A robot's steerable drive unit turns on a vertical spindle that stands on the unit's fork. Heights are from the fork's upper face, with the floor 150 mm below. The fork has a 42.5 mm centre hole and four M6 threads in a square on a 67 mm circle. Above it the spindle carries an encoder ring of 50 mm bore from 14 to 21 mm, then two 50 mm bore bearings with a spacer from 21 to 65 mm, all clamped by an M50 x 1.5 lock nut 11 mm high. Two 7 mm and two 4 mm cables must pass down the middle and twist by 105° each way. Braking pushes the wheels with 310 N at the floor. 400 a year.

The cables decide the shape: a 30 mm bore lets four of them lie loosely and twist. Bending is small beside that. At the lower bearing 310 N acts about 179 mm away, and a 50 mm shaft with that bore sees 5 MPa.

I turn it from thick-walled C45 tube, which saves drilling out the core. An 80 mm flange, 7 mm thick, takes four M6 screws, and a 42 mm pilot drops into the fork's hole. The neck is only 56 mm, because the screw heads come within 28.5 mm of the axis. It ends in a shoulder at 14 mm, against which ring, bearings and spacer are clamped.

The thread runs from 65 to 78 mm. A relief of 47.6 mm starts 3 mm below it, so the nut can tighten fully on the upper bearing. The bore's ends are chamfered by 1 mm to spare the cables.

The part in OpenSCAD (millimetres):

```openscad
// Spindle. Hollow: the motors' and the tape sensors' cables run down through it.

$fn = 96;

THICK_PLATE = 10;
CLEAR_M6 = 6.6;  // clearance hole, ISO 273
WEB_Z = 140;
SPINDLE_Z = WEB_Z + THICK_PLATE;
SPINDLE_FLANGE = 7;
SPINDLE_PILOT = 42;
SPINDLE_BORE = 30;
SPINDLE_PCD = 67;
SPINDLE_TOP = 228;
SPINDLE_FLANGE_D = 80;
SPINDLE_PILOT_L = 5;
SPINDLE_NECK = 56;
SPINDLE_RELIEF = 47.6;
SWIVEL_BEARING = [50, 80, 16, 59];  // 6010
CARRIAGE_Z = 171;
SEAT_H = 44;
RING_H = 7;
SPINDLE_SHOULDER = CARRIAGE_Z - RING_H - SPINDLE_Z;
SPINDLE_STACK = CARRIAGE_Z + SEAT_H - SPINDLE_Z;

// relief, then M50 x 1.5
relief = SPINDLE_STACK - 3;
thread = SPINDLE_STACK;
top = SPINDLE_TOP - SPINDLE_Z;
bore = SWIVEL_BEARING[0];
rim = 1;  // chamfer
eps = 0.1;

module square_pattern(circle) {
    for (a = [-1, 1], b = [-1, 1])
        translate([a * circle / sqrt(8), b * circle / sqrt(8), 0])
            children();
}

module turned_body() {
    rotate_extrude()
        polygon([
            [SPINDLE_BORE / 2 + rim, -SPINDLE_PILOT_L],
            [SPINDLE_PILOT / 2 - rim, -SPINDLE_PILOT_L],
            [SPINDLE_PILOT / 2, -SPINDLE_PILOT_L + rim],
            [SPINDLE_PILOT / 2, 0],
            [SPINDLE_FLANGE_D / 2, 0],
            [SPINDLE_FLANGE_D / 2, SPINDLE_FLANGE],
            [SPINDLE_NECK / 2, SPINDLE_FLANGE],
            [SPINDLE_NECK / 2, SPINDLE_SHOULDER],
            [bore / 2, SPINDLE_SHOULDER],
            [bore / 2, relief],
            [SPINDLE_RELIEF / 2, relief],
            [SPINDLE_RELIEF / 2, thread],
            [bore / 2, thread],
            [bore / 2, top - rim],
            [bore / 2 - rim, top],
            [SPINDLE_BORE / 2 + rim, top],
            [SPINDLE_BORE / 2, top - rim],
            [SPINDLE_BORE / 2, -SPINDLE_PILOT_L + rim]
        ]);
}

difference() {
    turned_body();
    square_pattern(SPINDLE_PCD)
        translate([0, 0, -eps])
            cylinder(d = CLEAR_M6, h = SPINDLE_FLANGE + 2 * eps);
}
```
